Before suction can hold a donor cornea, the wet tissue must be pressed gently onto a ring groove. This hand tool does that. Heights are from the base's top face.

- The tissue, about 0.7 mm thick, lies in a well of 8 mm radius whose lowest point is at -5.5 mm. The groove's outer lip, which must seal, is 12.8 mm across.
- The middle 9 mm of the tissue must not be touched.
- The tool is centred by four steel pins, 1.6 mm thick and 18 mm long, on a 17 mm square. They run in slots in the base, 8 mm deep and open below, and must enter before the tissue is touched. The table is at -15 mm.
- Nothing else may touch the base.
- Hand force is a few newtons; 100 N by mistake must break nothing.
- Gas sterilised, used once; 30,000 a year.

A hollow collar 12 mm across does the pressing. Its end is rounded by 0.5 mm, so it does not cut, and it meets the curved tissue at about 11.8 mm across. Pressed square to the curve, the force comes out at 12.9 mm on the well, right at the outer lip. The 9.6 mm bore leaves the middle free, and 41 mm² of wall, which carries 100 N at 2.5 MPa.

The collar stands 8.5 mm below a 2 mm plate. Bosses 4 mm high hold the pins, which reach 8.7 mm past the collar and so enter the slots first. On 0.7 mm tissue the bosses stop 2.5 mm above the base, and the pins end well above the table.

PA6 is moulded with walls of 1 to 2 mm, and grips the pins in 1.55 mm holes, 4.8 mm deep. Ribs tie the bosses to the collar.

CAD program (CadQuery, mm):

```python
"""Seating ring. Its pins go into the base's slots, and its blunt collar presses the cornea onto the groove.

The collar points down, as in use. z = 0 is the plate's underside, 6.5 above the base's top face on 0.7 mm tissue.
"""

from math import radians, sqrt, tan
import cadquery as cq

CORNER_R, CORNER_ROUND = 14.3, 0.8
WAIST, HOLLOW_R = 10.1, 13  # from the axis to the middle of a hollow side, and its radius
WALL, DRAFT = 1.2, 0.6
ROOT_ROUND = 0.4
PIN_PITCH = 17
BLOCK_ROUND = 0.5
BOSS_D = 3.6
PIN_HOLE_D, PIN_HOLE_H = 1.55, 4.8
PLATE_T, PLATE_BOSS_H = 2, 4  # of the seating ring
COLLAR_D, COLLAR_H, COLLAR_ROUND = 12, 8.5, 0.5
PIN_R = PIN_PITCH / sqrt(2)
SLOPE = tan(radians(DRAFT))


def outline(inset=0):
    """Four blunt corners and four hollow sides for the fingers."""
    return (
        cq.Sketch()
        .circle(CORNER_R - inset)
        .parray(WAIST + HOLLOW_R, 0, 360, 4)
        .circle(HOLLOW_R + inset, mode="s")
        .reset()
        .vertices()
        .fillet(CORNER_ROUND - inset)
        .reset()
    )


def drafted(height):
    """A prism on the outline that narrows upward by the mould's draft."""
    top = outline(SLOPE * height).moved(cq.Location(cq.Vector(0, 0, height)))
    return cq.Workplane("XY").placeSketch(outline(), top).loft(ruled=True)


def seating_plate():
    """The seating ring's back, which has the base's outline."""
    return drafted(PLATE_T).faces(">Z").edges().fillet(BLOCK_ROUND)


def cone(r1, r2, height, x, z):
    """An upright cone that stands on the height z."""
    return cq.Workplane(obj=cq.Solid.makeCone(r1, r2, height, pnt=cq.Vector(x, 0, z)))


outside, bore, lean = COLLAR_D / 2, COLLAR_D / 2 - WALL, SLOPE * (COLLAR_H + PLATE_T)

# a pin boss and the rib that ties it to the collar
arm = cone(
    BOSS_D / 2 - SLOPE * PLATE_BOSS_H, BOSS_D / 2, PLATE_BOSS_H, -PIN_R, -PLATE_BOSS_H
).union(
    cq.Workplane("XY")
    .center(-(bore + PIN_R) / 2, 0)
    .rect(PIN_R - bore, WALL)
    .extrude(-PLATE_BOSS_H, taper=DRAFT)
)

ring = seating_plate()
for angle in (45, 135, 225, 315):
    ring = ring.union(arm.rotate((0, 0, 0), (0, 0, 1), angle))
ring = ring.union(cone(outside, outside + lean, COLLAR_H + PLATE_T, 0, -COLLAR_H))
ring = ring.cut(cone(bore, bore - lean, COLLAR_H + PLATE_T, 0, -COLLAR_H))
ring = ring.faces("<Z").edges().fillet(COLLAR_ROUND)

# the root of the collar, ribs and bosses on the plate's underside
underside = ring.faces("|Z").filter(lambda f: abs(f.Center().z) < 1e-4).val()
ring = ring.newObject(underside.innerWires()[0].Edges()).fillet(ROOT_ROUND)

pin_holes = (
    cq.Workplane("XY", origin=(0, 0, -PLATE_BOSS_H))
    .rarray(PIN_PITCH, PIN_PITCH, 2, 2)
    .circle(PIN_HOLE_D / 2)
    .extrude(PIN_HOLE_H)
)

result = ring.cut(pin_holes)
```
